- Needed: 800 a year, eight to each small underwater vehicle.
- The post stands on a flat plastic plate and holds the end of a slanting brace rod.
- Datum: the centre of the seat on the plate. An M6 screw comes up through the plate here and reaches 9.2 to 10.7 mm into the post.
- The rod's axis crosses the screw's axis 21 mm above the seat, at 52.4° to it. The rod leaves away from the plate.
- The rod's end is threaded M8 x 1 for 10 mm and stops 1.3 mm past the crossing point.
- Load: 310 N along the rod, either way.
- The plate is polyethylene, so pressure under the seat must stay low.
- Sea water to 300 m.

A rod that arrives at 52.4° needs a face square to its thread, whatever the angle. A ball gives that without an angled flat, so the post is a 12 mm stem with a 16 mm ball centred on the crossing point, and a flange for its foot. It is turned from 20 mm bar of 6061-T6, from both ends. The slanted socket is then drilled and tapped in a jig.

The two threads approach each other inside. The M6 is 12 mm deep and its drill reaches 14 mm. The M8 x 1 socket has 11 mm of thread and its drill goes 2 mm further. About 1.2 mm of metal stays between them, so neither should be drilled deeper. The rod engages 8.2 mm of thread.

Of the 310 N, about 190 N runs along the post: 0.7 MPa on the seat. The other 245 N acts 21 mm up and tips it with 5.1 N·m. The stiff threaded joint passes only part of that moment to the rod. On the stem's own 12 mm end, round the screw's 6.6 mm hole, the 190 N would give 2.4 MPa; the whole moment would add 33 MPa at the edge, and half of it still 17 MPa. Polyethylene yields at about 25 MPa, so the post stands on a foot flange 20 mm across and 3 mm thick: even with the whole moment on it, the load presses the edge with 7.3 MPa. The part is tumbled and anodised.

The model, in OpenSCAD:

```openscad
// Ball post.

$fn = 96;

DECK_Z = 227;
DECK_T = 16;
DECK_UNDER = DECK_Z - DECK_T / 2;
STRUT_Z = 83;
POST_H = 21;
POST_D = 12;
BALL_D = 16;
POST_FOOT_D = 20;  // spreads the rod's tipping moment over the polyethylene
POST_FOOT_T = 3;
POST_TAP_D = 6;
POST_PITCH = 1;
STRUT_D = 8;
STRUT_PITCH = 1;
BALL_TAP_L = 11;
POST_TAP_L = 12;
STRUT_RISE = DECK_UNDER - POST_H - STRUT_Z;
STRUT_RUN = 95;
STRUT_WAY = [STRUT_RUN, STRUT_RISE, STRUT_RISE];
STRUT_ANGLE = acos(STRUT_RISE / norm(STRUT_WAY));

socket = true;
eps = 0.01;

// A hole from the origin up along z, open at the bottom.
module drilled(d, depth) {
    translate([0, 0, -eps])
        cylinder(d = d, h = depth + eps);
}

// A blind thread, and the tap drill's hole two pitches beyond it.
module tapped(d, depth, pitch) {
    drilled(d, depth);
    drilled(d - pitch, depth + 2 * pitch);
}

difference() {
    union() {
        cylinder(d = POST_D, h = POST_H);
        cylinder(d = POST_FOOT_D, h = POST_FOOT_T);
        translate([0, 0, POST_H])
            sphere(d = BALL_D);
    }

    tapped(POST_TAP_D, POST_TAP_L, POST_PITCH);

    // The strut's socket runs from the ball's skin through its centre.
    if (socket)
        translate([0, 0, POST_H])
            rotate([0, STRUT_ANGLE, 0])
                translate([0, 0, BALL_D / 2])
                    rotate([180, 0, 0])
                        tapped(STRUT_D, BALL_TAP_L, STRUT_PITCH);
}
```
